Two code cameras in a driverless carrier sit back to back on one vertical axis, one reading the floor and the other the rack overhead. This part holds them over a 300 mm hole in an aluminium base plate, through which the lower camera looks. Each camera weighs 160 g, has a 50 mm square body, and fixes by two 4 mm thick ears with M4 holes 33 mm to either side of the axis. The upper camera's seat must be 94 mm above the plate. Motors nearby turn at up to 3,000 rpm, and the picture must not shake. The plate can be tapped for M5 from 170 to 185 mm off the axis. One per vehicle, 150 a year.

Both cameras share one axis and one pair of screw positions, so a single sheet between them can hold both: two long M4 screws go through ear, sheet and ear. I bend the part as a top hat from S235, 56 mm wide to back the camera bodies, and powder coat it.

The legs stand 316 mm apart, middle to middle, which keeps them 6 mm outside the hole and out of the lower camera's way. The top face is at 94 mm.

Thickness is settled by vibration. As a simply supported span with both cameras on it, 4 mm sheet rings at about 64 Hz, above the motors' 50 turns a second. At 2 mm it would ring at about 26 Hz, which the motors pass each time they run up.

Each foot takes two M5 screws, 32 mm apart and 178 mm from the axis, so the bridge can't twist on its feet.

CAD program (OpenSCAD, mm):

```openscad
// Camera bridge.

$fn = 96;
eps = 0.01;

BRACKET_T = 4;
PLATE_T = 20;
CLEARANCE = [[3, 3.4], [4, 4.5], [5, 5.5], [6, 6.6], [8, 9], [10, 11]];
SKIRT_Z = 30;
BELLY_T = 6;
BELLY_Z = SKIRT_Z + BELLY_T;
TUBE_H = 60;
FRAME_Z = BELLY_Z + TUBE_H;
BASE_Z = FRAME_Z + PLATE_T;
HEAVY_FOOT = 20;
CAMERA_Z = 210;
CAMERA_SPAN = 158;
CAMERA_BRIDGE_W = 56;
CAMERA_SCREW_Y = 33;
CAMERA_FOOT_PITCH = 32;
BRIDGE_H = CAMERA_Z - BASE_Z;

function corners_of(dx, dy) =
    [for (s = [[1, 1], [-1, 1], [-1, -1], [1, -1]]) [s[0] * dx / 2, s[1] * dy / 2]];

SIDES = [1, -1];
CAMERA_FEET = corners_of(CAMERA_FOOT_PITCH, 2 * (CAMERA_SPAN + HEAVY_FOOT));

function reversed(points) = [for (i = [len(points) - 1 : -1 : 0]) points[i]];

function arc(centre, r, from, to) =
    let (steps = $fn / 4)
    [for (i = [0 : steps]) let (a = from + (to - from) * i / steps) centre + r * [cos(a), sin(a)]];

// One face of the bent sheet, from foot to foot: side 1 is the upper face, -1 the lower.
// The inside radius of each bend is one thickness.
function hat_face(half_span, height, foot, t, side) =
    let (
        bend = 1.5 * t,
        half = concat(
            [[half_span + foot, t / 2 + side * t / 2]],
            arc([half_span + bend, t / 2 + bend], bend - side * t / 2, 270, 180),
            arc([half_span - bend, height - bend], bend + side * t / 2, 0, 90)
        )
    )
    concat(half, [for (p = reversed(half)) [-p[0], p[1]]]);

// A top-hat section standing on y = 0; half_span and height go to the middle of the sheet.
module hat(half_span, height, foot, t) {
    polygon(concat(
        hat_face(half_span, height, foot, t, 1),
        reversed(hat_face(half_span, height, foot, t, -1))
    ));
}

// Holes right through the part.
module holes(spots, d) {
    for (p = spots)
        translate([p[0], p[1], -eps])
            cylinder(d = d, h = BRIDGE_H + 2 * eps);
}

difference() {
    rotate([90, 0, 90])
        linear_extrude(height = CAMERA_BRIDGE_W, center = true)
            hat(CAMERA_SPAN, BRIDGE_H - BRACKET_T / 2, HEAVY_FOOT + 9, BRACKET_T);
    holes(CAMERA_FEET, lookup(5, CLEARANCE));
    holes([for (s = SIDES) [0, s * CAMERA_SCREW_Y]], lookup(4, CLEARANCE));
}
```
